Pilots bolt their own action camera to the nose of this quadcopter. The part wanted is the mount. Heights are from the deck's top, distances ahead of the body's middle.

- The camera weighs 160 g. Its foot has two fingers, 3 mm thick with 7.5 mm end radius, and takes an M5 cross bolt.
- At full thrust the camera pulls with 14 N at that bolt; allow for any direction.
- The deck ends 54 mm ahead. M3 countersunk screws can go down into it at 25.4 mm ahead, 17.8 mm to each side.
- A round bar, 5 mm across, crosses the nose 59.6 mm ahead and 3.75 mm up, between two upright plates 20 mm apart. An M3 screw through each plate holds it; with both drawn, it lifts out. Above the deck the plates end 50 mm ahead.
- The battery's pad starts 27 mm ahead, over the middle 16 mm of width, and widens to 30 mm at 19.5 mm ahead and 39 mm at 19 mm.
- The camera must tilt 45 degrees forward and back from upright without its foot touching the mount.
- 400 a year; no flexible printing material is available.

Two fingers on the camera call for three here: 3 mm thick with 3.2 mm gaps. The shape has bores and slots in several directions and only 400 are needed, so I print it in PA12, which is tough and needs no tool.

The base is a 3 mm plate, 19.8 mm wide between the uprights. Its nose wraps the cross bar in a sleeve with a 5.4 mm bore, and two wings reach back to the deck screws. So the mount is held at three points. The sleeve is closed, so the bar is slid into it first and the two go down between the uprights together.

The bolt sits 11.55 mm above the deck. The camera's 7.5 mm finger ends then pass 1.05 mm over the base, which leaves room for a 1 mm blend at each finger's foot.

If one finger took the whole 14 N sideways, its root would see 14 × 8.5 / (15 × 3² / 6) = 5 MPa. It is printed lying on its side, so the layers run up the fingers and not across their roots.

CAD program (build123d, mm):

```python
"""Fork. Its underside, which lies on the deck, is z = 0; the nose points to -y.

CROSS and HINGE begin with (y, height), and there the height is from the ground.
"""

import math
from build123d import *

PLATE, ARM_T = 2.5, 6
HEAD_H = 1.65  # the craft stands on its M3 button heads
M3_HOLE = 3.2
SINK_D = 6.8
NUT_H = 1.5
POST_D = 5
POST_L = 20
POST = (17.8, 25.4)
Z_BOTTOM = HEAD_H
Z_ARM = Z_BOTTOM + PLATE
Z_MID = Z_ARM + ARM_T
Z_FLOOR = Z_MID + PLATE
Z_POST = Z_FLOOR + NUT_H
Z_TOP = Z_POST + POST_L
Z_DECK = Z_TOP + PLATE
FIT = 0.2  # play between the uprights and on each side of the bar, and what a screw hole is drawn over size
BAY = 20  # between the two upright plates
CROSS, CROSS_R = (-59.6, 40.4), 4.2
FORK_T, WING_R, WING_ANGLE, FORK_REAR = 3, 4.2, 47, -33
FINGER_T, FINGER_GAP, FINGER_R, FORK_BORE, HINGE = 3, 3.2, 7.5, 5.2, (-46.3, 48.2)
FORK_W = BAY - FIT
FINGER_ROOT = 1  # the blend at each finger's foot stays under the camera's own fingers


def outline(corners):
    """A face through corners (x, y, radius), each rounded."""
    spots, arcs = [Vector(c[0], c[1]) for c in corners], []
    for k, (here, corner) in enumerate(zip(spots, corners)):
        back, on = (spots[k - 1] - here).normalized(), (spots[(k + 1) % len(spots)] - here).normalized()
        half, radius = math.acos(back.dot(on)) / 2, corner[2]
        run = radius / math.tan(half)
        arcs.append((here + back * run, here + (back + on).normalized() * radius * (1 / math.sin(half) - 1), here + on * run) if radius else (here,))
    edges = []
    for arc, following in zip(arcs, arcs[1:] + arcs[:1]):
        if len(arc) == 3:
            edges.append(Edge.make_three_point_arc(*arc))
        if (following[0] - arc[-1]).length > 1e-6:
            edges.append(Edge.make_line(arc[-1], following[0]))
    face = Face(Wire(edges))
    return face if face.normal_at().Z > 0 else -face


def flipped(corners):
    return [(-x, y, r) for x, y, r in reversed(corners)]


def whole(half):
    return half + [c for c in flipped(half) if c[0]]


def four(x, y):
    return [(x, -y), (-x, -y), (-x, y), (x, y)]


POSTS = four(*POST)

screw, way = Vector(*POSTS[0]), Vector(1, 0).rotate(Axis.Z, WING_ANGLE)
outer, inner = (screw + (way + way.rotate(Axis.Z, turn)) * WING_R for turn in (-90, 90))
slope = math.tan(math.radians(WING_ANGLE))
half = [(FORK_W / 2, CROSS[0], 0), (FORK_W / 2, outer.Y - (outer.X - FORK_W / 2) * slope, 14), (outer.X, outer.Y, WING_R), (inner.X, inner.Y, WING_R),
        (inner.X - (inner.Y - FORK_REAR) / slope, FORK_REAR, 8)]
cross, hinge = (CROSS[0], CROSS[1] - Z_DECK), (HINGE[0], HINGE[1] - Z_DECK)
nose, top = cross[0] - CROSS_R, cross[1] + CROSS_R
sleeve = [(nose + 1.5, 0, 0), (nose, 1.5, 2), (nose, top, CROSS_R), (cross[0] + 3, top, 3), (hinge[0] - FINGER_R + 3.5, FORK_T, 0), (hinge[0] - FINGER_R + 3.5, 0, 0)]
finger = [(hinge[0] - FINGER_R, 0, 0), (hinge[0] + FINGER_R, 0, 0), (hinge[0] + FINGER_R, hinge[1] + FINGER_R, FINGER_R), (hinge[0] - FINGER_R, hinge[1] + FINGER_R, FINGER_R)]
flank = FINGER_T / 2
foot = [(flank + FINGER_ROOT, 0, 0), (flank + FINGER_ROOT, FORK_T, 0), (flank, FORK_T, FINGER_ROOT), (flank, FORK_T + 2 * FINGER_ROOT, 0)]
with BuildPart() as fork:
    extrude(outline(whole(half)), FORK_T)
    extrude(Plane.YZ * outline(sleeve), FORK_W / 2, both=True)
    for k in (-1, 0, 1):
        x = k * (FINGER_T + FINGER_GAP)
        extrude(Plane.YZ.offset(x) * outline(finger), FINGER_T / 2, both=True)
        extrude(Pos(x, hinge[0]) * (Plane.XZ * outline(whole(foot))), FINGER_R, both=True)
    with BuildSketch(Plane.YZ):
        with Locations(cross):
            Circle(POST_D / 2 + FIT)
        with Locations(hinge):
            Circle((FORK_BORE + FIT) / 2)
    extrude(amount=BAY / 2, both=True, mode=Mode.SUBTRACT)
    with Locations(*[(x, y, FORK_T) for x, y in POSTS[:2]]):
        CounterSinkHole((M3_HOLE + FIT) / 2, SINK_D / 2, counter_sink_angle=90)

result = fork.part
```
